Each drive wheel of a driverless forklift is steered by a servo gearmotor that stands beside it. This pinion passes the motor's torque to the wheel's toothed turntable.

- Turntable: 80 teeth, module 4, 20° pressure angle, 40 mm thick, 200 mm from the motor's axis.
- Motor shaft: 32 mm, pointing down, with a parallel key 10 × 8 × 45. It steps up to 45 mm at a shoulder 5 mm above the turntable's top face, and ends 49.5 mm below that shoulder. A 52 mm washer and an M10 screw close its lower end.
- The turntable needs 570 N m in normal use and 1,100 N m at peak, in both directions, over ±95°.
- The gears run open and greased, just above the truck's deck.
- The shaft is taken as it comes; the pinion must come off with hand tools.

A centre distance of 200 mm with an 80-tooth wheel of module 4 leaves 20 teeth, on an 80 mm pitch circle. The peak on the pinion is 1,100/4 = 275 N m, or 6.9 kN at the teeth. Over the turntable's 40 mm that bends them with roughly 135 MPa, so 42CrMo4, hobbed and then hardened, has plenty in hand and resists wear in open running.

The pinion is 50 mm wide. It overlaps the turntable by 5 mm at each face, so small errors in height never shorten the contact, and the 45 mm key lies wholly inside it.

There is no hub: between the keyway and the tooth roots there are still about 16 mm of steel. The bore runs straight through, so its keyway can be broached. The teeth are cut 0.3 mm thin for backlash.

The model, in CadQuery:

```python
"""Servo pinion."""

from math import acos, cos, pi, radians, sin, tan
import cadquery as cq

SPUR_M = 4
PINION_TEETH = 20
SPUR_W = 50
SERVO_SHAFT = {"Steering": 32, "Rotation": 40}
KEYS = {25: (8, 7, 4, 36), 32: (10, 8, 5, 45), 35: (10, 8, 5, 56), 40: (12, 8, 5, 110), 60: (18, 11, 7, 140), 70: (20, 12, 7.5, 80), 80: (22, 14, 9, 100)}  # DIN 6885: width, height, depth in the shaft, length
BACKLASH = 0.3


def teeth(module, count):
    """The outline of an involute spur gear of 20 degrees, with a tooth on +x."""
    pitch = module * count / 2
    base, tip, root = pitch * cos(radians(20)), pitch + module, pitch - 1.25 * module
    involute = lambda r: tan(acos(base / r)) - acos(base / r)
    half = lambda r: (pi * module / 2 - BACKLASH) / (2 * pitch) + involute(pitch) - involute(max(r, base))
    polar = lambda r, a: (r * cos(a), r * sin(a))
    start, step = max(base, root + 0.4 * module), 2 * pi / count
    middle = start + (tip - start) * 0.4
    flare = min(0.28, 0.42 * (start - root) / module) * module / pitch  # the hob leaves the root flared
    foot, foot_angle = start + (root - start) * 0.6, half(start) + flare * 0.6 ** 2.3
    root_angle = half(start) + flare

    outline = cq.Workplane("XY").moveTo(*polar(root, -root_angle))
    for a in (k * step for k in range(count)):
        outline = (
            outline
            .threePointArc(polar(foot, a - foot_angle), polar(start, a - half(start)))
            .threePointArc(polar(middle, a - half(middle)), polar(tip, a - half(tip)))
            .threePointArc(polar(tip, a), polar(tip, a + half(tip)))
            .threePointArc(polar(middle, a + half(middle)), polar(start, a + half(start)))
            .threePointArc(polar(foot, a + foot_angle), polar(root, a + root_angle))
            .threePointArc(polar(root, a + step / 2), polar(root, a + step - root_angle))
        )
    return outline.close()


def bored(d, length, edge=1):
    """A bore with chamfered mouths, to be cut."""
    r = d / 2
    return (
        cq.Workplane("XZ")
        .polyline([(0, 0), (r + edge, 0), (r, edge), (r, length - edge), (r + edge, length), (0, length)])
        .close()
        .revolve(360, (0, 0, 0), (0, 1, 0))
    )


def keyway_top(d):
    return d / 2 + KEYS[d][1] - KEYS[d][2] + 0.3


def keyway(d, length):
    """In a hub, on +x."""
    return cq.Workplane("XY").box(keyway_top(d), KEYS[d][0], length, centered=(False, True, False))


def spur_gear(count, bore):
    return (
        teeth(SPUR_M, count)
        .extrude(SPUR_W)
        .cut(bored(bore, SPUR_W))
        .cut(keyway(bore, SPUR_W))
    )


result = spur_gear(PINION_TEETH, SERVO_SHAFT["Steering"])
```
